Design the housing in which a robot vacuum's main brush turns and from which air carries the dirt away. All sizes are in mm from the brush's axis at mid-length (x left, y rear, z up); the floor is at z -19. The brush is 38 across and 152 long. The housing must follow the floor by swinging 3° each way about bearings for 5 mm trunnions at y -50, z -2, between x 78 and 81.5 on both sides. Slots in the body for its arms, x 74.2 to 77.8 and up to z 2.7, run from there to the opening. The body's opening spans x -96 to 98, y -27 to 28. A soft seal takes a duct of 48 × 14 inside, x -46 to 2, z 5 to 19, ending at y 26.5. At x 84 a gear case bolts on, with a 19.2 boss on the axis, a 4.2 pin boss at y -3.7, z 17.6, and 2.6 screws at (-16.6, 17.9) and (17.4, 17.0) in y and z. Its motor, 27.7 across, lies over the housing from x 44 to 84, with its axis at y -7.7, z 36.4. At x -84 a 19 × 19 bearing block comes in from below. A guard closes the mouth at z -13, with 12 wide toes at x ±64, z -11.2 to -9.3, in front and latches at x ±78, y 23.5 to 27, behind, whose barbs catch at z -5.9. Peak torque is 0.15 N m; 300,000 a year.

The housing's own weight rests on the brush, so it should be light and plain: one ABS moulding with a 2.5 mm trough wall and 1.8 mm ends.

The trough has an inner radius of 20.5 mm, 1.5 mm clear of the brush, and is 168 mm long. Below the axis its walls open slightly toward the mouth, so the core draws downward. The duct leaves at the rear with 1.8 mm walls.

Two arms 3 mm thick run forward to 5 mm trunnions. With 50 mm from pivot to brush, 3° lets the brush rise or sink by 2.6 mm.

At the left end, a 19.4 mm hole clears the bearing boss. A 4.3 mm hole on the pin boss locates the gear case, and two screws hold it. The right end is open downward, 19.6 mm wide, so the brush comes out with its bearing block. Windows 12.4 mm wide take the guard's toes, and lugs at the rear catch its latches. Slides form the closed openings in the sides.

CAD program (CadQuery, mm):

```python
"""Brush deck: the main brush's housing. The origin is on the floor at the robot's centre, so the brush's axis lies at y -12, z 19."""

import math
import cadquery as cq

DRAFT = 0.6
COVE = 0.8
PILOT = 2.05
ROLLER_TRAIN = [(0.6, 16, 48), (0.8, 13, 32)]
ROLLER_SPANS = [m * (a + b) / 2 for m, a, b in ROLLER_TRAIN]
PIN_BOSS = 4.2
ROLLER_Y = -12
ROLLER_Z = 19
TROUGH_X, TROUGH_R, TROUGH_Z, TROUGH_WALL = 84, 23, 6, 2.5
DECK_PIVOT_Y = -62
DECK_PIVOT_Z = 17
DECK_ARM_X, DECK_ARM_T, DECK_TRUNNION_D = 74.5, 3, 5
THROAT_X0, THROAT_X1, THROAT_Z0, THROAT_Z1, THROAT_END = -46, 2, 24, 38, 14.5
ROLLER_LEAN = 12
ROLLER_MOUNTS = [(21, 12.5), (13, -20.5)]
TOE_X = 64
TOE_W = 12
TOE_Z = 7.8
TOE_TOP = 9.7
CLIP_OUT = 78.2
CLIP_Y = 11.5
CLIP_BACK = 15
GUARD_CATCH_Z = 13.1
BLOCK_W, BLOCK_H = 19, 19


def polar(r, way, about=(0, 0)):
    return about[0] + r * math.cos(math.radians(way)), about[1] + r * math.sin(math.radians(way))


def block(x0, x1, y0, y1, z0, z1):
    """A rectangle extruded from z0 to z1; it narrows toward z1 by the draft."""
    return (
        cq.Workplane("XY", origin=((x0 + x1) / 2, (y0 + y1) / 2, z0))
        .rect(x1 - x0, y1 - y0)
        .extrude(z1 - z0, taper=DRAFT)
    )


ROLLER_FRAME = cq.Plane((TROUGH_X, ROLLER_Y, ROLLER_Z), (0, *polar(1, 90 + ROLLER_LEAN)), (1, 0, 0))
ROLLER_CENTRES = [(sum(ROLLER_SPANS[k:]), 0) for k in range(3)]


def trough(radius, x):
    """The trough's section, extruded from -x to x."""
    centre = (ROLLER_Y, ROLLER_Z)
    right, left = polar(radius, 1, centre), polar(radius, 179, centre)
    return (
        cq.Workplane("YZ", origin=(-x, 0, 0))
        .moveTo(*right)
        .threePointArc(polar(radius, 90, centre), left)
        .lineTo(left[0] - 0.23, TROUGH_Z)
        .lineTo(right[0] + 0.23, TROUGH_Z)
        .close()
        .extrude(2 * x)
    )


def throat_outline(extra=0):
    return (
        cq.Sketch()
        .push([((THROAT_X0 + THROAT_X1) / 2, (THROAT_Z0 + THROAT_Z1) / 2)])
        .rect(THROAT_X1 - THROAT_X0 + 2 * extra, THROAT_Z1 - THROAT_Z0 + 2 * extra)
        .reset()
        .vertices()
        .fillet(3 + extra)
        .reset()
    )


*DECK_BOSSES, DECK_PILOT = [
    ROLLER_FRAME.toWorldCoords(place).toTuple()[1:] for place in ROLLER_MOUNTS + ROLLER_CENTRES[1:2]
]


def toe_windows():
    z = (TOE_Z + TOE_TOP + 0.3) / 2
    return (
        cq.Workplane("XZ", origin=(0, ROLLER_Y - TROUGH_R - 1, 0))
        .pushPoints([(TOE_X, z), (-TOE_X, z)])
        .rect(TOE_W + 0.4, TOE_TOP - TOE_Z + 0.5)
        .extrude(-5)
    )


def deck_arm(z1):
    return block(DECK_ARM_X, DECK_ARM_X + DECK_ARM_T, DECK_PIVOT_Y - 3.5, ROLLER_Y - TROUGH_R + 1, DECK_PIVOT_Z, z1)


def boss_hole():
    """For the gear case's bearing boss, in the trough's left end; its mouth is chamfered for the boss's root."""
    r, x = 9.7, TROUGH_X
    return (
        cq.Workplane("XY", origin=(0, ROLLER_Y, ROLLER_Z))
        .polyline([(x - 4, 0), (x, 0), (x, r + COVE), (x - COVE, r), (x - 4, r)])
        .close()
        .revolve(360, (0, 0, 0), (1, 0, 0))
    )


def block_seat():
    """For the bearing block, in the trough's right end."""
    w = BLOCK_W + 0.6
    return block(-TROUGH_X - 4, -TROUGH_X + 4, ROLLER_Y - w / 2, ROLLER_Y + w / 2, TROUGH_Z, ROLLER_Z + BLOCK_H / 2 + 0.1)


deck = trough(TROUGH_R, TROUGH_X).intersect(block(-TROUGH_X, 100, -50, 30, TROUGH_Z, 50))

trunnion = (
    cq.Workplane("YZ", origin=(DECK_ARM_X + 1, DECK_PIVOT_Y, DECK_PIVOT_Z))
    .circle(DECK_TRUNNION_D / 2)
    .extrude(5.8)
)
arm = deck_arm(13.2).union(deck_arm(20.5)).union(trunnion)
deck = deck.union(arm).union(arm.mirror("YZ"))

boss_limit = cq.Workplane("XY").box(TROUGH_X, 80, 50, centered=False).translate((0, -50, 0))
for y, z in DECK_BOSSES:
    boss = block(TROUGH_X - 8.5, TROUGH_X + 1, y - 2.6, y + 2.6, z - 12, z + 2.6)
    deck = deck.union(boss.intersect(boss_limit))

# catches for the guard's latches
catch = GUARD_CATCH_Z - 0.1
lug = (
    cq.Workplane("XZ", origin=(0, CLIP_Y - 1.5, 0))
    .polyline([
        (CLIP_OUT + 0.1, catch),
        (CLIP_OUT + 0.1, catch - 1.5),
        (CLIP_OUT + 1.4, catch - 3),
        (TROUGH_X - 2, catch - 3),
        (TROUGH_X - 2, catch),
    ])
    .close()
    .extrude(-(CLIP_BACK - CLIP_Y + 1.5), taper=DRAFT)
)
deck = deck.union(lug).union(lug.mirror("YZ"))

throat = (
    cq.Workplane("XZ", origin=(0, ROLLER_Y + 8, 0))
    .placeSketch(throat_outline(1.8))
    .extrude(-(THROAT_END - ROLLER_Y - 8), taper=DRAFT)
)
deck = deck.union(throat)

inside = trough(TROUGH_R - TROUGH_WALL, 90).intersect(
    block(1.8 - TROUGH_X, TROUGH_X - 1.8, -50, 30, TROUGH_Z, 50)
)
throat_pocket = (
    cq.Workplane("XZ", origin=(0, THROAT_END, 0))
    .placeSketch(throat_outline())
    .extrude(THROAT_END - ROLLER_Y, taper=DRAFT)
)
deck = deck.cut(inside).cut(throat_pocket)

pilots = cq.Workplane("YZ", origin=(TROUGH_X - 7.2, 0, 0)).pushPoints(DECK_BOSSES).circle(PILOT / 2).extrude(7.2)
# the boss of the gear pin locates the gear case
pin_hole = cq.Workplane("YZ", origin=(TROUGH_X - 4, 0, 0)).pushPoints([DECK_PILOT]).circle((PIN_BOSS + 0.1) / 2).extrude(4)
deck = deck.cut(pilots).cut(pin_hole)

deck = deck.cut(toe_windows()).cut(boss_hole()).cut(block_seat())

result = deck
```
